In a small catamaran, the hull's lower shell and its deck meet edge to edge. Something inside must line up the two 4 mm ASA walls and back the glued seam along the battery bay.

Datum: midships, hull centreline, seam level.

- Inner wall: 106 mm from the centreline at midships, on a plan arc of about 13.8 m radius.
- The wall leans inwards by 3° both above and below the seam.
- Bulkhead faces stand 675 forward and aft.
- Foam blocks beside the packs reach 98 mm from the centreline at midships and 82 at the bulkheads.
- Load: a 2 kPa leak test lifts the deck with about 0.2 N per mm of seam.
- Heat from sun on the hull; occasional bilge water.
- Two per hull, four per boat, 24 a year.

A strip of the hull's own plastic, ASA, expands with the walls in the sun. It is 24 mm high, which gives each wall 12 mm of overlap. At 0.2 N/mm the bond then sees about 0.02 MPa, so height is set by handling and alignment rather than strength.

At 3 mm thick it stays clear of the foam. It ends at 670 mm each way, 5 mm short of the bulkheads.

The curve bends the strip across its thin side, so a straight blank is enough; it is set warm over a form. The blank is sawn or routed from 3 mm sheet, as ASA under a laser gives off hydrogen cyanide and melts to a bead on the very edges that line up the walls. I keep its outer face upright instead of copying the walls' lean. The top and bottom edges then come within 0.1 mm of the walls and line them up, while the gap grows to about 0.7 mm at the seam and holds adhesive there.

The part in build123d (millimetres):

```python
"""Middle batten. The origin is on the outer face at the forward end, at seam level; there y runs aft along the strip, 2.8° outboard of the hull's centreline, and x points outboard, square to y."""

import math
from build123d import *

HULL_BEAM = 220
HULL_WALL = 4
HULL_DRAFT = math.tan(math.radians(3))
BODY_R, STERN_R, STERN_Y = 13800, 80000, 790  # the seam in plan: an arc from the bow, and a flatter one aft of STERN_Y
BOND = 0.1
BATTEN_H, BATTEN_T = 24, 3
BATTENS = {"bow": (-1440, -690), "middle": (-670, 670), "stern": (800, 1440)}  # from and to


def plan_arc(y):
    """Centre and radius of the seam's arc at y."""
    shift = (STERN_R - BODY_R) / BODY_R * (y > STERN_Y)
    return HULL_BEAM / 2 - BODY_R - shift * math.sqrt(BODY_R ** 2 - STERN_Y ** 2), -shift * STERN_Y, STERN_R if shift else BODY_R


def batten_arc(name):
    """Outer radius and angle of a seam batten, and the turn about the seam's centre that brings it to its place."""
    start, end = BATTENS[name]
    cx, cy, r = plan_arc((start + end) / 2)
    r -= HULL_WALL + BOND + HULL_DRAFT * BATTEN_H / 2
    first, last = (math.degrees(math.asin((y - cy) / r)) for y in (start, end))
    return r, last - first, Pos(cx, cy) * Rot(0, 0, first) * Pos(r, 0)


name = "middle"

r, angle, _ = batten_arc(name)
with BuildPart() as strip:
    with BuildSketch(Plane.XZ):
        Rectangle(BATTEN_T, BATTEN_H, align=(Align.MAX, Align.CENTER))
    revolve(axis=Axis((-r, 0, 0), (0, 0, 1)), revolution_arc=angle)

result = strip.part
```
